- Hidden in a gate's post, it joins the two ends of a wire latch into one stiff pivot.
- Datum: the pivot axis, front to back, 19 mm below the post's open top.
- The spring wire is 4 mm thick, before a coat of white paint that adds about 0.07 mm a side. Its ends enter from front and back through 4.5 mm holes and stop 2 mm apart in the middle.
- Inside, the post is 17.6 mm front to back and 27.6 mm wide. A cap later comes down to 7 mm above the axis; everything here turns with the latch.
- Load: 100 N front to back on the latch, 125 mm from the axis. It tries to rock the two ends and draw them out.
- Tools reach it only through the open top. The wire snaps in blind.
- 30,000 a year.

The two ends must act as one bar, so the ferrule surrounds both over nearly the full inside depth: 17 mm long in 17.6 mm. A 4.1 mm bore is a slip fit on the bare wire and leaves it little room to rock. Painted, the wire is 4.14 mm thick and won't go in, so the last 8 mm of each end must be masked for the coat.

Since the wire goes in blind, each mouth has a 90° countersink, 6 mm wide, that finds the end as it snaps in.

Two M3 holes, 9 mm apart on one side, take a set screw for each wire end, tightened from above. The 10 mm diameter gives them nearly 3 mm of thread. A 4 mm screw standing on the wire rises 6 mm above the axis and passes under the cap.

It is sawn from free-cutting steel bar, then drilled, tapped and zinc plated.

The model, in OpenSCAD:

```openscad
// Latch ferrule. The set screws stand on its +y side.

$fn = 96;

ferrule_d = 10;
ferrule_l = 17;  // makes one stiff pivot of the ends, so that a push on the door can't rack the loop or draw it out
ferrule_bore = 4.1;  // a slip fit on the bare wire, behind two countersinks
ferrule_mouth = 6;
screw_d = 3;
screw_pitch = 9;

eps = 0.01;

module ferrule() {
    difference() {
        cylinder(h = ferrule_l, d = ferrule_d, center = true);
        cylinder(h = ferrule_l + 2 * eps, d = ferrule_bore, center = true);
        // 90 degree countersinks
        for (end = [0, 1])
            mirror([0, 0, end])
                translate([0, 0, ferrule_l / 2 - ferrule_mouth / 2])
                    cylinder(h = ferrule_mouth / 2 + eps, r1 = 0, r2 = ferrule_mouth / 2 + eps);
    }
}

module screws() {
    for (z = [-screw_pitch / 2, screw_pitch / 2])
        translate([0, 0, z])
            rotate([-90, 0, 0])
                cylinder(h = ferrule_d, d = screw_d);
}

difference() {
    ferrule();
    screws();
}
```
